Design the strap that keeps a 13.7 kg battery down when the robot rides in a van. Allow for a 1 g upward jolt, 134 N.

Datum: the pack's middle, at the level of the two ledges beside it. The pack is 180 mm wide in x, and its top lies 2 mm below the ledges. The ledges are flat from x = ±95 to ±107, with M4 nuts at x = ±101, y = ±14; walls stand at x = ±109.5. Two carrying handles rise 42 mm from the pack, with their inner faces at y = ±43. Overhead there are 43 mm.

A foam pad, 150 x 50 x 20 mm, will be glued underneath and should be squeezed to 15 mm. The strap comes off at each battery change, by hand tool. 100 a year.

The strap has to pass between the handles, press the foam by 5 mm and not give way under the pack. It is folded from 2 mm 5052 as a bridge, 60 mm wide, which leaves 13 mm to each handle.

Its underside is 13 mm above the ledges, so 15 mm above the pack, as the foam asks. Short legs, 44 mm wide, lead down to feet that end at x = ±107, with a 4.5 mm hole for each of the four screws.

A flat 60 x 2 strip would bend by 134 × 202³/(48 × 70,000 × 40) = 8 mm between the screws, more than the foam's squeeze, and the pack would rattle. So both long edges are turned up, to a height of 14 mm. That makes the strip more than fifty times stiffer where they run. They stop 19 mm short of the screws; with the flat legs and feet counted in, the span is about thirty times stiffer and bends about 0.3 mm. The edges point upward, away from the foam and the pack.

The model, in FreeCAD:

```python
"""Battery bar. A bridge that holds the battery down between its handles. Its feet stand on the ledges beside the pack, z = 0."""

import math
import FreeCAD as App
import Part
from FreeCAD import Vector

ALU_T, ALU_R = 2, 2  # the strap's 5052 aluminium: thickness and inside bend radius
OUTER = ALU_R + ALU_T
CLEAR = {3: 3.4, 4: 4.5, 5: 5.5, 6: 6.6, 8: 9}  # ISO 273 clearance holes
BATTERY = (180, 310, 148)
BATTERY_PLAY = 0.5
BOX_W = BATTERY[0] + 2 * (BATTERY_PLAY + ALU_T)
BAR_L = 214
BAR_W = 60
BAR_H = 14
BAR_RISE = 13
BAR_SCREWS = [(s * (BOX_W / 2 + 8.5), y) for s in (-1, 1) for y in (-14, 14)]
Z = Vector(0, 0, 1)


def wall(x, z, length, height, width):
    """A flat of sheet metal from its low corner in XZ, centred on y = 0."""
    return Part.makeBox(length, width, height, Vector(x, -width / 2, z))


def bend(x, z, start, width):
    """A quarter bend about (x, z) in XZ, from the start angle (0 is +x, 90 is +z), centred on y = 0."""
    angles = [math.radians(start + a) for a in (0, 45, 90)]
    i, o = [[Vector(x + r * math.cos(a), -width / 2, z + r * math.sin(a)) for a in angles] for r in (ALU_R, OUTER)]
    outline = [
        Part.Arc(i[0], i[1], i[2]),
        Part.LineSegment(i[2], o[2]),
        Part.Arc(o[2], o[1], o[0]),
        Part.LineSegment(o[0], i[0]),
    ]
    return Part.Face(Part.Wire([e.toShape() for e in outline])).extrude(Vector(0, width, 0))


x, y = BATTERY[0] / 2 - OUTER, BAR_W / 2 - OUTER
plate = wall(-x, BAR_RISE, 2 * x, ALU_T, 2 * y)

# The stiffening lip and the leg with its foot, both drawn toward +x
lip_w = 2 * (x - OUTER)
lip = [
    bend(y, BAR_RISE + OUTER, 270, lip_w),
    wall(BAR_W / 2 - ALU_T, BAR_RISE + OUTER, ALU_T, BAR_H - OUTER, lip_w),
]
leg_w = 2 * (y - OUTER)
leg_x = BATTERY[0] / 2
leg = [
    bend(x, BAR_RISE - ALU_R, 0, leg_w),
    wall(leg_x - ALU_T, OUTER, ALU_T, BAR_RISE - ALU_R - OUTER, leg_w),
    bend(leg_x + ALU_R, OUTER, 180, leg_w),
    wall(leg_x + ALU_R, 0, (BAR_L - BATTERY[0]) / 2 - ALU_R, ALU_T, leg_w),
]

parts = []
for turn in (0, 180):
    parts += [s.rotated(Vector(), Z, turn + 90) for s in lip]
    parts += [s.rotated(Vector(), Z, turn) for s in leg]
bar = plate.multiFuse(parts).removeSplitter()

holes = [Part.makeCylinder(CLEAR[4] / 2, ALU_T + 2, Vector(px, py, -1)) for px, py in BAR_SCREWS]
bar = bar.cut(holes)

result = bar
Part.show(result)
```
